- Screws a centrifuge lid down by gloved hand: up to 3 N m, at most 60 N a side.
- Datum: spin axis and the lid's lower edge, closed; heights upward.
- Post: M27 × 1.5 from 7 to 13, top at 15; plain 28.5 mm shank below 3.
- Through the post a 10 mm nut head rises to 26.2; a 5 mm key must reach it with the lid closed.
- Lid: 35.2 mm bore, underside at 5.5. A washer 48 mm across has its top at 10.8. The lid's top lies at 10.5 out to radius 36, then climbs.
- The knob stays in the lid with 0.75 mm float, on a spiral ring for a 35 mm shaft.
- Seals: O-ring 35 × 2 against the lid, 28 × 2 against the shank.
- Headroom: 35 mm above the datum.
- 14,000 rpm, 121 °C steam; 1,500 a year.

Grip force sets the diameter. At 59.5 mm with eight flutes 1.9 mm deep, 3 N m takes 3,000 / 55.7 = 54 N a side. The grip starts at 13.5 mm, 3 mm clear of the lid.

Below it a 48 mm collar presses on the washer, and a 35 mm sleeve goes through the lid. The retaining ring's groove has its upper edge at 4.75 mm, which gives the 0.75 mm float.

The shank's seal has its own groove in the sleeve's plain mouth, 31.8 mm across, so the 2 mm cord is squeezed to 1.65 mm. The ring's 27.8 mm bore clears the 27 mm thread on the way down.

The thread ends in a relief under a 1 mm floor, 0.5 mm above the post. An 18 mm hole there passes the nut head and key, and the wide cup above saves weight.

I turn it from 6061-T6 bar in two chuckings and mill the flutes. The alloy is strong enough and takes a bright red anodising that shows what to turn.

CAD program (CadQuery, mm):

```python
"""Knob."""

import cadquery as cq

EDGE, CORNER = 0.3, 0.5  # broken edges, and the inside corners that a turning tool leaves
SHOULDER_Z = 35.7
RIM_CONE = 1
THREAD_D = 27
PITCH = 1.5
THREAD_LEAD = 0.6
THREAD_TOP = 49
SHANK_D = 28.5
KNOB_GLAND = 1.6
POST_GLAND = 1.65
LID_HUB_H = 5.5
RIM_PLAY = 0.2
SKIRT_CONE = 0.5
WASHER_D = 48
RECESS_H = 9.2
CLOSED_Z = SHOULDER_Z + RIM_CONE - RIM_PLAY - SKIRT_CONE  # the brief's datum, above the foot of the rotor that carries the post; SHOULDER_Z and THREAD_TOP are heights from that foot too
KNOB_D, GRIP_H, KNOB_H, KNOB_ROUND = 59.5, 13.5, 25, 1
CUP_D, CUP_H, CUP_FLOOR, CUP_FILLET, KEY_HOLE_D = 52.5, 16.5, 1, 1.5, 18
FLUTES = 8
FLUTE_R = 25
FLUTE_DEPTH = 1.9
SLEEVE_D, SLEEVE_H, SLEEVE_BORE_D, KNOB_RELIEF_D, KNOB_RELIEF_W = 35, -2, 28.7, 27.4, 2.15
POST_SEAL_H, POST_SEAL_W, GROOVE_EDGE = -0.5, 2.65, 0.2  # a groove of its own in the sleeve's plain mouth
KNOB_TURNS, FLOAT = 4, 0.75  # after half a turn the retaining ring lifts the lid; the float is too small for the washer to leave its recess
RING_GROOVE_D = 33
RING_SLOT = 1.6
SEAT_H, RING_H, CEILING_H = RECESS_H + KNOB_GLAND, LID_HUB_H - FLOAT, CUP_H - CUP_FLOOR
KNOB_THREAD_TOP, KNOB_THREAD_END = CEILING_H - KNOB_RELIEF_W, THREAD_TOP - KNOB_TURNS * PITCH - CLOSED_Z


knob = (
    cq.Workplane("XZ")
    # sleeve
    .moveTo(SLEEVE_BORE_D / 2 + CORNER, SLEEVE_H)
    .lineTo(SLEEVE_D / 2 - EDGE, SLEEVE_H)
    .lineTo(SLEEVE_D / 2, SLEEVE_H + EDGE)
    # groove for the retaining ring
    .lineTo(SLEEVE_D / 2, RING_H - RING_SLOT)
    .lineTo(RING_GROOVE_D / 2, RING_H - RING_SLOT)
    .lineTo(RING_GROOVE_D / 2, RING_H)
    .lineTo(SLEEVE_D / 2, RING_H)
    # collar
    .lineTo(SLEEVE_D / 2, SEAT_H)
    .lineTo(WASHER_D / 2, SEAT_H)
    .lineTo(WASHER_D / 2, GRIP_H - CORNER)
    .tangentArcPoint((CORNER, CORNER))
    # cup
    .lineTo(KNOB_D / 2 - EDGE, GRIP_H)
    .lineTo(KNOB_D / 2, GRIP_H + EDGE)
    .lineTo(KNOB_D / 2, KNOB_H - KNOB_ROUND)
    .tangentArcPoint((-KNOB_ROUND, KNOB_ROUND))
    .lineTo(CUP_D / 2 + EDGE, KNOB_H)
    .lineTo(CUP_D / 2, KNOB_H - EDGE)
    .lineTo(CUP_D / 2, CUP_H + CUP_FILLET)
    .tangentArcPoint((-CUP_FILLET, -CUP_FILLET))
    .lineTo(KEY_HOLE_D / 2 + EDGE, CUP_H)
    .lineTo(KEY_HOLE_D / 2, CUP_H - EDGE)
    .lineTo(KEY_HOLE_D / 2, CEILING_H)
    # the thread's relief
    .lineTo(KNOB_RELIEF_D / 2, CEILING_H)
    .lineTo(KNOB_RELIEF_D / 2, KNOB_THREAD_TOP)
    # thread
    .lineTo(THREAD_D / 2, KNOB_THREAD_TOP)
    .lineTo(THREAD_D / 2, KNOB_THREAD_END)
    .lineTo(SLEEVE_BORE_D / 2, KNOB_THREAD_END - THREAD_LEAD)
    # groove for the post seal
    .lineTo(SLEEVE_BORE_D / 2, POST_SEAL_H + POST_SEAL_W + GROOVE_EDGE)
    .lineTo(SLEEVE_BORE_D / 2 + GROOVE_EDGE, POST_SEAL_H + POST_SEAL_W)
    .lineTo(SHANK_D / 2 + POST_GLAND, POST_SEAL_H + POST_SEAL_W)
    .lineTo(SHANK_D / 2 + POST_GLAND, POST_SEAL_H)
    .lineTo(SLEEVE_BORE_D / 2 + GROOVE_EDGE, POST_SEAL_H)
    .lineTo(SLEEVE_BORE_D / 2, POST_SEAL_H - GROOVE_EDGE)
    .lineTo(SLEEVE_BORE_D / 2, SLEEVE_H + CORNER)
    .close()
    .revolve(360, (0, 0, 0), (0, 1, 0))
)

flutes = (
    cq.Workplane("XY")
    .workplane(offset=GRIP_H)
    .polarArray(KNOB_D / 2 - FLUTE_DEPTH + FLUTE_R, 0, 360, FLUTES)
    .circle(FLUTE_R)
    .extrude(KNOB_H - GRIP_H)
)

result = knob.cut(flutes)
```
